An air cylinder that works a vacuum valve needs its rear end closed and its piston stopped there. The cylinder's end face is 49 mm wide and reaches 30 mm to one side of the bore axis and 23 mm to the other, its corners rounded 4 mm on the first side and 1 mm on the second, with a 42 mm mouth, its lead-in 0.9 mm deep, and M4 threads 19 mm either side of the axis, at −24.5 and +17.5 mm along the longer direction. The piston must stop 10 mm inside that face, a 3 mm air hole enters the mouth 13 mm inside it, and air reaches 8.3 bar in a dry room at up to 50 °C; 400 lids are needed a year.

At 8.3 bar the 42 mm mouth pushes on the lid with 1,385 mm² × 0.83 = 1,150 N. The two M4 screws nearer the axis take 24.5/42 of it, about 335 N each, and the other two about 240 N each. That is easy work for a 9 mm plate of 6061, milled to the cylinder's outline and anodised.

The stop is a solid spigot 10 mm long, so one round feature sets the piston's end position, centres the lid and carries the seal. At 41.9 mm across it slips into the mouth with 0.1 mm to spare.

The O-ring groove lies 3 to 5.7 mm from the joint face. That keeps the seal past the mouth's lead-in and well short of the air hole, so it never crosses an edge that could cut it. With a 2 mm cord in 1.65 mm of depth it is squeezed 17%.

The screw heads sit in 4.4 mm counterbores, which leave 4.6 mm of metal under them and keep the rear face flush.

The part in FreeCAD (millimetres):

```python
"""Lid."""

import FreeCAD as App
import Part
from FreeCAD import Vector

GROOVE_W = 2.7
PLAY = 0.1
CYL_H = 49
CYL_NEAR = -30
CYL_FAR = 23
CYL_R = (4, 1)
LID_T = 9
MOUTH_D = 42
LID_SPIGOT = 10
LID_SEAL_AT = 3
RUN_DEPTH = 1.65
LID_SCREWS = [(s * 19, y) for s in (1, -1) for y in (CYL_NEAR + 5.5, CYL_FAR - 5.5)]
CLEAR = {2: 2.4, 3: 3.4, 4: 4.5, 5: 5.5}
COUNTERBORE = {3: (6, 3.4), 4: (8, 4.4)}


def sleeve(bore, outside, length):
    return Part.makeCylinder(outside / 2, length).cut(Part.makeCylinder(bore / 2, length))


def cylinder_blank(length):
    blank = Part.makeBox(CYL_H, CYL_FAR - CYL_NEAR, length, Vector(-CYL_H / 2, CYL_NEAR, 0))
    for y, radius in zip((CYL_NEAR, CYL_FAR), CYL_R):
        # the two upright edges on this side
        corners = [e for e in blank.Edges
                   if abs(e.CenterOfMass.y - y) < 1e-4
                   and abs(e.CenterOfMass.z - length / 2) < 1e-4
                   and abs(e.Length - length) < 1e-4]
        blank = blank.makeFillet(radius, corners)
    return blank


lid = cylinder_blank(LID_T)
spigot = Part.makeCylinder((MOUTH_D - PLAY) / 2, LID_SPIGOT, Vector(0, 0, -LID_SPIGOT))
lid = lid.fuse(spigot).removeSplitter()

groove = sleeve(MOUTH_D - 2 * RUN_DEPTH, MOUTH_D, GROOVE_W)
lid = lid.cut(groove.translated(Vector(0, 0, -LID_SEAL_AT - GROOVE_W)))

head_d, head_depth = COUNTERBORE[4]
for x, y in LID_SCREWS:
    hole = Part.makeCylinder(CLEAR[4] / 2, LID_T + 2, Vector(x, y, -1))
    head = Part.makeCylinder(head_d / 2, head_depth + 1, Vector(x, y, LID_T - head_depth))
    lid = lid.cut(hole).cut(head)

result = lid
Part.show(result)
```
